The fixed rear box of a rack console holds a mains supply and circuit boards. It needs a lid that a technician can open on the bench without taking off the side rails.

Datum: x forward from the rear panel, y from the centreline, z up from the rails' underside.

- Box: 203 mm long, sides at y ±204, open on top. Lips along its front and rear edges, top face z 39.8, with M3 threads at x 8 and 195, y ±58 and ±125. The front lip is cut away from y −96 to −66, where the cable harness to the drawer leaves the box; the earth stud hangs in this gap.
- Rail flanges overhead: underside z 41.9, from |y| 192.5 outward.
- Drawer runners beside the box: inner faces |y| 208.5.
- Supply: tallest part ends at z 33.5. A hand pressing on the lid must not reach it.
- Support posts inside end at z 39.1, x 103, y −32, 38.5 and 145.5.
- Earth: an M4 stud inside at x 195, y −81.

Quantity: 3,000 a year.

Only 2.1 mm separates the lips from the rail flanges, so the cover can't lift off past the rails. It slides backwards instead. Sheet of 1.2 mm leaves 0.9 mm above it, and countersunk holes keep the eight screw heads flush.

It is galvanised steel, turret punched, folded and powder coated. Steel also lets it be earthed, through a clinched stud in a 4 mm hole.

Both sides fold down 10 mm. The folds stiffen the long edges and overlap the box's side walls, with 0.5 mm of play a side for paint and bend scatter. They end at y ±205.7, 2.8 mm from the runners, and stop 12 mm short of each end of the box.

Pressed in the middle, the sheet sinks 0.7 mm and then rests on the posts. Over the supply it has 6.3 mm to go, so I add no ribs.

The model, in FreeCAD:

```python
"""Box cover. With its screws out it slides 170 back under the rails' flanges, on its earth lead, and lays open the supply and the harness plugs."""

import math

import FreeCAD as App
import Part
from FreeCAD import Vector

SIDES = (1, -1)  # right, left
BOX_L, BOX_HALF, BOX_T, BOX_TOP, BOX_LIP = 203, 204, 1.2, 41, 12
BOX_RIM = BOX_TOP - BOX_T
PLAY = 0.5  # a side, between sheets that nest: two coats of paint and the scatter of two bends
HARNESS_Y = -81
COVER_SCREWS = [(x, s * y) for x in (8, BOX_L - 8) for s in SIDES for y in (58, 125)]


def sink_size(t):
    """Rim and hole of the countersink for an M3 head; in 1 mm sheet the head stands 0.2 proud."""
    return {1: (5, 3.6), 1.2: (5.4, 3.7), 1.5: (5.4, 3.4)}[t]


t, half = BOX_T, BOX_HALF + PLAY + BOX_T
d, hole = sink_size(t)

bend = Vector(BOX_LIP, half - 2 * t, BOX_TOP - 2 * t)  # centre of the bend
diagonal = Vector(0, math.sqrt(0.5), math.sqrt(0.5))

top_out = Vector(BOX_LIP, half - 2 * t, BOX_TOP)
side_out = Vector(BOX_LIP, half, BOX_TOP - 2 * t)
low_out = Vector(BOX_LIP, half, BOX_TOP - 10)
low_in = Vector(BOX_LIP, half - t, BOX_TOP - 10)
side_in = Vector(BOX_LIP, half - t, BOX_TOP - 2 * t)
top_in = Vector(BOX_LIP, half - 2 * t, BOX_RIM)

profile = Part.Wire([
    Part.Arc(top_out, bend + diagonal * (2 * t), side_out).toShape(),
    Part.LineSegment(side_out, low_out).toShape(),
    Part.LineSegment(low_out, low_in).toShape(),
    Part.LineSegment(low_in, side_in).toShape(),
    Part.Arc(side_in, bend + diagonal * t, top_in).toShape(),
    Part.LineSegment(top_in, top_out).toShape(),
])
fold = Part.Face(profile).extrude(Vector(BOX_L - 2 * BOX_LIP, 0, 0))

width = 2 * (half - 2 * t)
cover = Part.makeBox(BOX_L, width, t, Vector(0, -width / 2, BOX_RIM))
cover = cover.multiFuse([fold, fold.mirror(Vector(0, 0, 0), Vector(0, 1, 0))]).removeSplitter()

sink = (d - hole) / 2  # depth of a 90 degree countersink
for x, y in COVER_SCREWS:
    cover = cover.cut(Part.makeCylinder(hole / 2, t + 2, Vector(x, y, BOX_RIM - 1)))
    cover = cover.cut(Part.makeCone(hole / 2, d / 2, sink, Vector(x, y, BOX_TOP - sink)))
cover = cover.cut(Part.makeCylinder(4 / 2, t + 2, Vector(BOX_L - 8, HARNESS_Y, BOX_RIM - 1)))

result = cover
Part.show(result)
```
